In a lifting robot, a ball-screw actuator hangs between two upright 12 mm plates that are welded to the base plate. This part closes their front ends and ties them to the chassis side webs. Measured from the base plate's top and the centreline: the side webs' inner faces are at ±196 mm; the upright plates are centred at ±65 and 80 high, and butt against the part's rear face; the screw axis is 50 up. At its peak the screw pulls both plates forward with 37.5 kN together. A 46 mm sleeve round the screw passes through the part, dips up to 1.4 mm there as the actuator swings, and must drop in from above with the actuator. The bearing housing swings between the plates, 3 mm from each, so their inner corners must stay free. Its front stands 2 mm behind this part, and its upper edge swings to within 0.8 mm, so the part's rear face must stay flat and free of spatter there. 300 a year.

The part is flat and gets welded along its foot and both ends, so I laser-cut it from 10 mm S355. It spans the full 392 mm between the webs. It stands 119 high at the webs and 89 in the middle, 9 above the upright plates, so their welds run full length. Each plate presses on it with 18.8 kN over 80 × 12 mm, about 20 MPa.

The screw's sleeve passes through a 52 mm slot that is open at the top, so the whole actuator can be lowered in. That leaves 3 mm round the sleeve, and 1.6 below it when the actuator dips. Two windows of 75 × 50 take out weight. They start 24 mm outside the upright plates, which leaves room for a fillet of leg 8 on the outer faces, the only side that can be welded.

The model, in build123d:

```python
"""Thrust rib, drawn flat with its rear face at z = 0. Heights run along y from the ground; FLOOR, the base plate's top, is at y = 31."""

import math
from build123d import *

SIDES = (1, -1)  # left, right
GE20 = dict(bore=20, outer=35, inner_w=16, outer_w=12, ball=29)  # ISO 12240-1 spherical plain bearings
SKIRT_Z = 25
BASE_Z = SKIRT_Z + 1
BASE_T = 5
THRUST_RIB_T = 10
FLOOR = BASE_Z + BASE_T
WEB_X = 201
WEB_T = 10
WEB_IN = WEB_X - WEB_T / 2
STROKE = 60
LIFT_ARM = 80
DRIVE_ARM = 64
OVERRUN = 2  # from each end of the stroke to its steel stop
SWING, TOP_SWING = (math.asin((STROKE / 2 + over) / LIFT_ARM) for over in (0, OVERRUN))
SHAFT_Z = 140
TRUNNION_FLOAT = 1
SCREW_Z = SHAFT_Z - DRIVE_ARM * math.cos(SWING)
BLOCK = (100, 62, 44)
HOUSING = (112, 76, 64)
STOP_D = 46
LEVER_X, KEEL_X = (w / 2 + TRUNNION_FLOAT + GE20["inner_w"] / 2 for w in (BLOCK[0], HOUSING[0]))


def mirrored(points):
    return points + [(-x, y) for x, y in points[::-1]]


def windows(*boxes, radius=12):
    """Rounded openings (x0, y0, x1, y1) in the sketch at hand."""
    for x0, y0, x1, y1 in boxes:
        with Locations(((x0 + x1) / 2, (y0 + y1) / 2)):
            RectangleRounded(abs(x1 - x0), abs(y1 - y0), radius, mode=Mode.SUBTRACT)


with BuildPart() as part:
    with BuildSketch():
        Polygon(*mirrored([(WEB_IN, FLOOR), (WEB_IN, 150), (KEEL_X + 20, 120)]), align=None)
        with Locations((0, SCREW_Z + 50)):
            SlotCenterToCenter(100, STOP_D + 6, rotation=90, mode=Mode.SUBTRACT)
        windows(*[(s * 95, 55, s * 170, 105) for s in SIDES])
    extrude(amount=THRUST_RIB_T)

result = part.part
```
